We need 400 chest covers a year for an adult-size robot that is hired out and gets knocked; the cover hides the electronics, comes off with hand tools and carries no load but bumps. Heights are from the floor: it is screwed from behind to a plate whose front is 79 mm ahead of the body's middle, at 56 mm to each side and 1,305 and 1,360 mm up, and it meets the back cover at the middle plane, the waist cover at 1,160 mm, and a collar whose edge climbs from 1,398 mm, 62 mm from the centre, to 1,456 mm at 140 mm. It leaves room for a lit arch and belly panel in front, up to 1,281 mm, and at each side for a shoulder cover from 1,310 to 1,410 mm and an air vent from 1,194 to 1,292 mm, all within a torso 310 mm wide and 125 mm deep to the front.

A large visible shell that takes knocks, 400 times a year, justifies a mould. PC-ABS is tough and takes paint well. The wall is 2.5 mm, and the sides have 1.5 degrees of draft, so that the shell leaves the tool straight to the front.

The shoulder and vent openings run out into the rear edge. The core can form them, and no slides are needed. The price is a strip only about 18 mm high between them at each side. Between the vent and the arch the shell is narrower still, about 17 mm, and the flap below the vent hangs from that neck alone. The neck is the first place I would look at after a fall, and the strip the second.

Four bosses stand on the plate and take 2.9 mm tapping screws from behind, so none shows in front. The bosses are long because the plate lies well behind the skin. A wide core reaches 20 mm into the lower pair and 10 mm into the upper, and the screw's pilot begins only there. So the hole ends about 3 mm from the painted face, and no solid plug is left behind it. But round the pilot the boss is still about 3.5 mm thick where it meets the 2.5 mm skin. Expect a shallow sink mark over each of the four, to be filled and sanded flat before painting.

The rear edge stops 0.3 mm short of the middle plane, half of the 0.6 mm seam.

The part in build123d (millimetres):

```python
"""Chest."""

import math
from bisect import bisect
from functools import cache
from itertools import accumulate
from types import SimpleNamespace
from build123d import *

CUT = Mode.SUBTRACT
X, Y, Z = Vector(1, 0, 0), Vector(0, 1, 0), Vector(0, 0, 1)
WALL = 2.5
SEAM = 0.6
DRAFT = 1.5
TORSO = ((1000, 112, -102, 102, 3.2), (1075, 113, -109, 109, 3.2), (1150, 115, -116, 116, 3.2), (1200, 123, -119, 119, 3.1), (1260, 138, -120, 120, 3),
         (1315, 149, -116, 116, 3), (1370, 150, -104, 104, 3), (1405, 147, -87, 87, 2.8), (1420, 132, -76, 76, 2.5), (1430, 101, -68, 68, 2.3),
         (1440, 78, -60, 60, 2.2), (1456, 50, -46, 46, 2))
BELLY_EDGE = ((58, 1265, 40, -117), (110, 1199, 20, -72), (110, 1150, 40, -57), (63, 1079, 35, -104))
ARCH_EDGE = ((62, 1281, 45, -116), (113, 1203, 8, -70), *BELLY_EDGE[2:])
BELLY_EYE = (80, 1170)
COLLAR_EDGE = ((140, 1470), (140, 1456), (62, 1398, 22))
SHOULDER_OPENING = ((-70, 1312, 40), (0, 1310.5), (70, 1312, 40), (70, 1408, 40), (0, 1409.5), (-70, 1408, 40))  # (y, z)
FLANK_OPENING = ((-60, 1200, 30), (0, 1194), (60, 1200, 30), (66, 1284, 24), (0, 1292), (-66, 1284, 24))  # (y, z)
CHEST_END = 1160
FRAME_Y = 76
FRONT_T = 3
CHEST_BOSSES = [(x, z) for x in (-56, 56) for z in (1305, 1360)]
CORED = {1058: 10, 1305: 20, 1360: 10, 1125: 16, 1225: 22, 580: 10, 670: 23, 1633: 16, 1532: 8}  # depth of the wide core in the moulded bosses, by their height


def both_sides(half):
    """An outline from its right half, given from top to bottom."""
    return [*half, *((-p[0], *p[1:]) for p in half[::-1])]


def outline(points, grow=0):
    """A face through corners (u, v) or rounded corners (u, v, radius), with all sides moved out by grow."""
    ring = [Vector(*p[:2]) for p in points]
    sense = math.copysign(1, sum(a.cross(b).Z for a, b in zip(ring, ring[1:] + ring[:1])))
    ends = []
    for k, at in enumerate(ring):
        a, b = (ring[k - 1] - at).normalized(), (ring[(k + 1) % len(ring)] - at).normalized()
        half, convex = math.acos(a.dot(b)) / 2, math.copysign(1, b.cross(a).Z) * sense
        inward = (a + b).normalized()
        at -= inward * (convex * grow / math.sin(half))
        r = points[k][2] + convex * grow if len(points[k]) > 2 else 0
        ends.append((at + a * (r / math.tan(half)), at + inward * (r / math.sin(half) - r), at + b * (r / math.tan(half))) if r > 0 else (at,))
    edges = []
    for this, following in zip(ends, ends[1:] + ends[:1]):
        if len(this) == 3:
            edges.append(Edge.make_three_point_arc(*this))
        if (following[0] - this[-1]).length > 1e-6:
            edges.append(Edge.make_line(this[-1], following[0]))
    return Face(Wire(edges))


def corners(u0, u1, v0, v1, r=0):
    return [(u, v, r) if r else (u, v) for u, v in ((u0, v0), (u1, v0), (u1, v1), (u0, v1))]


def oblong(*sizes):
    return outline(corners(*sizes))


def across(axis, at):
    """The sketch plane square to an axis: (y, z) across x, (x, z) across y, (x, y) across z."""
    return {"x": Plane.YZ.offset(at), "y": Plane.XZ.offset(-at), "z": Plane.XY.offset(at)}[axis]


def slab(sketch, axis, start, end):
    return Solid.extrude(across(axis, start) * sketch, {"x": X, "y": Y, "z": Z}[axis] * (end - start))


def turned(profile, axis="z", centre=(0, 0)):
    """The solid of a profile (radius, place along the axis), revolved about that axis."""
    along = {"x": X, "y": Y, "z": Z}[axis]
    plane = Plane(across(axis, 0).from_local_coords(centre), z_dir=along, x_dir=across(axis, 0).x_dir)
    return plane * Solid.revolve(Plane.XZ * outline(profile), 360, Axis.Z)


def section(z, x0, x1, y0, y1, n, mid, slope, skirt):
    """A skin's outline at height z: x0 to x1 wide at y = mid, y0 to y1 deep. n: 2 an ellipse, 3 full, 6 nearly square; slope is the draft from mid.
    skirt: behind mid its sides run straight on."""
    x, half, edges = (x0 + x1) / 2, (x1 - x0) / 2, []
    for deep in (y0 - mid, y1 - mid):
        lean = min(slope * abs(deep), 0.6 * half)
        turns = [k * math.pi / 200 for k in range(201)]
        rise = [abs(math.sin(t)) ** (2 / n) if 0 < k < 200 else 0 for k, t in enumerate(turns)]
        fine = [(x + (half - lean * r) * math.copysign(abs(math.cos(t)) ** (2 / n), math.cos(t)), mid + deep * r) for t, r in zip(turns, rise)]
        run = [0, *accumulate(math.dist(a, b) for a, b in zip(fine, fine[1:]))]
        spots = [(bisect(run, s := run[-1] * k / 12) - 1, s) for k in range(1, 12)]
        between = [[a + (b - a) * (s - run[i]) / (run[i + 1] - run[i]) for a, b in zip(fine[i], fine[i + 1])] for i, s in spots]
        ways = [Vector(-lean, way * deep, 0).normalized() * (run[-1] / 12) for way in (1, -1)]
        edges.append(Edge.make_spline([Vector(*p, z) for p in (fine[0], *between, fine[-1])], ways, parameters=list(range(13)), scale=False))
    if skirt:
        flare = slope * (y1 - mid)
        edges[1:] = Wire.make_polygon([(x0, mid, z), (x0 - flare, y1, z), (x1 + flare, y1, z), (x1, mid, z)], close=False).edges()
    return Wire(edges)


def even(rows, count):
    """Rows at even steps, on curves that pass through the given ones and never overshoot them."""
    steps = [math.hypot(b[0] - a[0], max(abs(v - u) for u, v in zip(a[1:5], b[1:5]))) for a, b in zip(rows, rows[1:])]
    rates = [[(v - u) / h for u, v in zip(a, b)] for a, b, h in zip(rows, rows[1:], steps)]
    slopes = [rates[0], *([2 * p * q / (p + q) if p * q > 0 else 0 for p, q in zip(a, b)] for a, b in zip(rates, rates[1:])), rates[-1]]
    out = []
    for i in range(count):
        s, k = i * sum(steps) / (count - 1), 0
        while k < len(steps) - 1 and s > steps[k]:
            s, k = s - steps[k], k + 1
        t, h = s / steps[k], steps[k]
        out.append([(1 + 2 * t) * (1 - t) ** 2 * a + t * (1 - t) ** 2 * h * p + t * t * (3 - 2 * t) * b + t * t * (t - 1) * h * q for a, b, p, q in zip(rows[k], rows[k + 1], slopes[k], slopes[k + 1])])
    return out


@cache
def skin(rows, wall=0.0, mid=0.0, draft=0.0, count=22, skirt=False):
    """A smooth solid through rows (z, x0, x1, y0, y1, n), widest at y = mid. With wall: the surface that lies so far inside it."""
    rows = even(rows, count)
    pairs = [(rows[max(k - 1, 0)], rows[min(k + 1, count - 1)]) for k in range(count)]
    slopes = [[(b[i] - a[i]) / (b[0] - a[0]) * (-1 if i % 2 else 1) for i in range(1, 5)] for a, b in pairs]
    sections = []
    for row, slope in zip(rows, slopes):
        mean = sum(slope) / 4
        rise = wall * mean / math.hypot(1, mean)
        sides = [row[i] + (wall * math.hypot(1, s) - rise * s) * (1 if i % 2 else -1) for i, s in zip(range(1, 5), slope)]
        steep = min(math.hypot(1, max(abs(slope[0]), abs(slope[1]))), 4)
        sections.append(section(row[0] + rise, *sides, row[5], mid, math.tan(math.radians(draft)) * steep, skirt))
    return Solid.make_loft(sections)


def centred(*rows):
    """Rows (z, half width, y0, y1, n) of a skin that is the same to both sides."""
    return tuple((z, -half, half, y0, y1, n) for z, half, y0, y1, n in rows)


def seam_cone(points, eye, grow=0):
    """All that lies within a symmetric seam (x, z, radius, y), seen from the point eye (y, z) behind it."""
    depth = eye[0] + 100
    flat = both_sides([(x * depth / (eye[0] - y), (z - eye[1]) * depth / (eye[0] - y), r) for x, z, r, y in points])
    return Solid.make_loft([across("y", eye[0] - f * depth) * Pos(0, eye[1]) * outline([[v * f for v in p] for p in flat], grow * f).outer_wire() for f in (0.2, 1.4)], ruled=True)


def tapered(shape, axis, start, end, angle=DRAFT, grow=0, at=None):
    """A prism that widens by angle toward its end, and has its size at the start or at at. shape: the corners of an outline, or a function that gives a face moved out by so much."""
    face = shape if callable(shape) else lambda by: outline(shape, by)
    spread = lambda level: (level - (start if at is None else at)) * math.copysign(1, end - start) * math.tan(math.radians(angle))
    return Solid.make_loft([across(axis, level) * face(grow + spread(level)).outer_wire() for level in (start, end)], ruled=True)


def drafted(points, side, grow=0):
    """An opening along y that widens by 1 degree to the front (side -1) or back (1), and has its size 80 from the parting."""
    return tapered(points, "y", -10 * side, 150 * side, 1, grow, 80 * side)


def post(at, seat, side, d=8, pilot=0, depth=0, cored=0, axis="y"):
    """A drafted boss, from its seat out into the shell on that side, with a pilot hole for a tapping screw. A tall one is cored wider down to the pilot."""
    mouth = [(d / 2 - 2, cored), (d / 2 - 1.7, 0)] if cored else []
    hole = [(0, cored + depth), (pilot / 2 - 0.12, cored + depth), (pilot / 2, cored), *mouth] if pilot else [(0, 0)]
    return turned([(r, seat + side * y) for r, y in (*hole, (d / 2, 0), (d / 2 + 0.8, 80), (0, 80))], axis, at)


def behind(axis, level, side):
    """All that lies behind a plane, seen from that side."""
    return slab(oblong(-300, 300, -700, 1800), axis, level, level - side * 600)


def moulding(outer, room, axis, side, parting, windows=(), reliefs=(), bosses=(), slides=()):
    """A shell whose cavity leaves along the axis toward that side. parting: its level, or the solid behind it. The cavity forms the windows, the core the room with its
    bosses and the reliefs; slides are pairs of a solid and the way that it leaves."""
    base = behind(axis, parting, side) if isinstance(parting, (int, float)) else parting
    for boss in bosses:
        room, base = room - boss, base - boss
    return SimpleNamespace(outer=outer, room=room, base=base, axis=axis, side=side, windows=windows, reliefs=reliefs, slides=slides)


def half_shell(rows, side, windows=(), reliefs=(), bosses=(), count=22, wall=WALL):
    """A moulding that parts at y = 0."""
    return moulding(skin(rows, draft=DRAFT, count=count), skin(rows, wall, draft=DRAFT, count=count), "y", side, side * SEAM / 2, windows, reliefs, bosses)


TORSO_SKIN = dict(rows=centred(*TORSO), draft=DRAFT, count=30)
FRONT_SEAT = -FRAME_Y - FRONT_T


def side_openings(grow=0):
    return [slab(outline(points, grow), "x", 95 * side, 170 * side) for points in (SHOULDER_OPENING, FLANK_OPENING) for side in (1, -1)]


def chest_form():
    windows = [seam_cone(ARCH_EDGE, BELLY_EYE), drafted(both_sides(COLLAR_EDGE), -1), drafted(both_sides([(170, CHEST_END), (170, 980)]), -1)]
    return half_shell(TORSO_SKIN["rows"], -1, windows, side_openings(), [post(p, FRONT_SEAT, -1, 8.6, 2.4, 12.5, CORED[p[1]]) for p in CHEST_BOSSES], count=TORSO_SKIN["count"])


form = chest_form()

with BuildPart() as shell:
    add(form.outer)
    for cut in (form.base, form.room, *form.windows, *form.reliefs, *(slide for slide, _ in form.slides)):
        add(cut, mode=CUT)

result = shell.part
```
